- Carries a lamp mast on the first joint of a robot arm, and turns with it.
- The joint's housing is an upright painted drum, 190 mm in diameter. It may not be drilled. Its lid must still come off, so nothing may reach over it.
- A branch about as wide as the drum leaves the drum's side, 138° clockwise from the mast as seen from above. The blend over it begins 6 mm below the drum's top edge.
- The mast is a 25 mm tube, parallel to the drum, 119 mm from the drum's axis. Its lower end stands 160 mm below the drum's top edge.
- A 5 mm lead leaves the mast at its lower end.
- Someone may knock the lamp: 20 N, 1.04 m above the drum's top edge.
- Warm, dusty indoor air. 150 a year.

With no holes allowed, the bracket has to grip both drum and mast by friction. At 150 a year a print does that in one piece; I choose PETG.

A collar 3 mm thick and 10 mm high goes round the drum's top. It runs into a block 46 mm wide and 165 mm high, with a 25 mm socket for the mast. One 1.5 mm slit cuts the collar and opens into the socket. Two 2.9 mm tapping screws across it, near the top and the bottom of the block, draw both shut at once.

With a plain bore the collar would not seat: its lowest 4 mm would meet the branch's blend, which stands out up to 0.5 mm from the drum there and is 49 mm wide at the collar's lower edge. So the bore has a relief over the branch, 5 mm high from the lower edge and 60 mm long. It is 1 mm deep in the middle, where it leaves 2 mm of collar, and runs out toward both ends.

The knock gives 20 × 1.04 = 21 Nm. In a socket 160 mm deep that is about 200 N at each end: it presses along its whole length, so the two forces lie only two thirds of that apart, and 21 / 0.107 = 196 N. A knock toward the drum or sideways meets only the collar's grip, to be tested both ways. The mast stands on a 5 mm floor with a 14 mm hole for the lead.

Gussets spread the block into the collar; printed top down, they need no support. The socket's floor does: it is then a flat ledge, 5.5 mm wide, over the empty bore.

The model, in build123d:

```python
"""Mast bracket. A slit collar round the top of the first joint, with the mast's socket on +x; two screws draw both shut."""

import math
from build123d import *

DRUM_D = 190  # the first joint's housing
MAST_D = 25
MAST_RADIUS = 119
MAST_BLOCK, MAST_COLLAR = (44, 46, 165), 10
BRANCH_ANGLE, BLEND_RELIEF = -138, (160, 1, 5)  # the branch as seen from the mast; cutter, depth, height
CUT = Mode.SUBTRACT
X, Y, Z = Vector(1, 0, 0), Vector(0, 1, 0), Vector(0, 0, 1)
MIDDLE = [(0, 0)]


def polar(r, angle):
    return r * math.cos(math.radians(angle)), r * math.sin(math.radians(angle))


def facing(way, at):
    """The plane at that x, y or z which looks along way; spots on it are (y, z), (x, z) or (x, y)."""
    axis = "xyz".index(way[1])
    normal = (X, Y, Z)[axis] * (1 if way[0] == "+" else -1)
    return Plane((X, Y, Z)[axis] * at, x_dir=Y if axis == 0 else X, z_dir=normal)


def places(plane, spots):
    hand = round(plane.y_dir.dot(Y + Z))  # -1 where the plane's own y runs backward
    return [plane.location * Pos(u, v * hand) for u, v in spots]


def outline(*points):
    """A closed outline; a third number rounds that corner."""
    with BuildSketch() as sketch:
        Polygon(*[p[:2] for p in points], align=None)
        for radius in {p[2] for p in points if len(p) > 2}:
            fillet([sketch.vertices().sort_by_distance((*p[:2], 0))[0] for p in points if p[2:] == (radius,)], radius)
    return sketch.sketch


def oblong(u0, u1, v0, v1, radius=None):
    return outline(*[(u, v, radius) if radius else (u, v) for u, v in ((u0, v0), (u1, v0), (u1, v1), (u0, v1))])


def pad(sketch, axis, start, end, mode=Mode.ADD):
    """Extrudes a sketch drawn in (y, z), (x, z) or (x, y) along that axis."""
    plane, way = {"x": (Plane.YZ, X), "y": (Plane.XZ, Y), "z": (Plane.XY, Z)}[axis]
    extrude((plane * sketch).moved(Pos(way * min(start, end))), amount=abs(end - start), dir=way, mode=mode)


def slab(x, y, z, mode=Mode.ADD):
    with Locations((min(x), min(y), min(z))):
        Box(*(max(v) - min(v) for v in (x, y, z)), align=Align.MIN, mode=mode)


def spin(*points, plane=Plane.XY, mode=Mode.ADD):
    """Revolves a half section of (diameter, height) points about the plane's normal; a third number chamfers that corner."""
    half, path = [Vector(p[0] / 2, p[1]) for p in points], []
    for k, (p, here) in enumerate(zip(points, half)):
        near = (half[k - 1], half[(k + 1) % len(half)])
        path += [here + (n - here).normalized() * p[2] for n in near] if len(p) > 2 else [here]
    revolve(plane * (Plane.XZ * outline(*[(p.X, p.Y) for p in path])), Axis(plane.origin, plane.z_dir), mode=mode)


def sleeve(outer, inner, start, end, plane=Plane.XY, mode=Mode.ADD):
    spin((inner, start), (outer, start), (outer, end), (inner, end), plane=plane, mode=mode)


def holes(plane, spots, d, depth):
    with Locations(*places(plane, spots)):
        Cylinder(d / 2, depth, align=(Align.CENTER, Align.CENTER, Align.MAX), mode=CUT)


MAST_SCREWS = [(MAST_RADIUS - 18, -16), (MAST_RADIUS - 18, -MAST_BLOCK[2] + 24)]

r, (deep, wide, high) = DRUM_D / 2, MAST_BLOCK
with BuildPart() as bracket:
    sleeve(DRUM_D + 6, 0, -MAST_COLLAR, 0)
    pad(oblong(r - 6, r + deep + 2, -wide / 2, wide / 2, 4), "z", -high, 0)
    gusset = [outline((x, -y), (r + deep - 4, -wide / 2 - 3), (r + deep - 4, wide / 2 + 3), (x, y)) for x, y in (polar(r + 2, 38), (r + deep - 14, wide / 2 + 3))]
    pad(gusset[0], "z", -MAST_COLLAR, 0)
    loft([Pos(0, 0, -MAST_COLLAR) * gusset[0], Pos(0, 0, -112) * gusset[1]], ruled=True)
    holes(Plane.XY, MIDDLE, DRUM_D, high)
    cutter, depth, height = BLEND_RELIEF  # the collar's lower edge clears the blend over the branch
    holes(facing("+z", height - MAST_COLLAR), [polar(r + depth - cutter / 2, BRANCH_ANGLE)], cutter, height)
    holes(Plane.XY, [(MAST_RADIUS, 0)], MAST_D, high - 5)
    holes(Plane.XY, [(MAST_RADIUS, 0)], 14, high)
    slab((0, MAST_RADIUS), (-0.75, 0.75), (-high, 0), CUT)
    holes(facing("-y", -r), MAST_SCREWS, 7, r - 6)
    holes(facing("-y", -6), MAST_SCREWS, 3.3, 6)
    holes(facing("-y", 0), MAST_SCREWS, 2.3, 14)

result = bracket.part
```
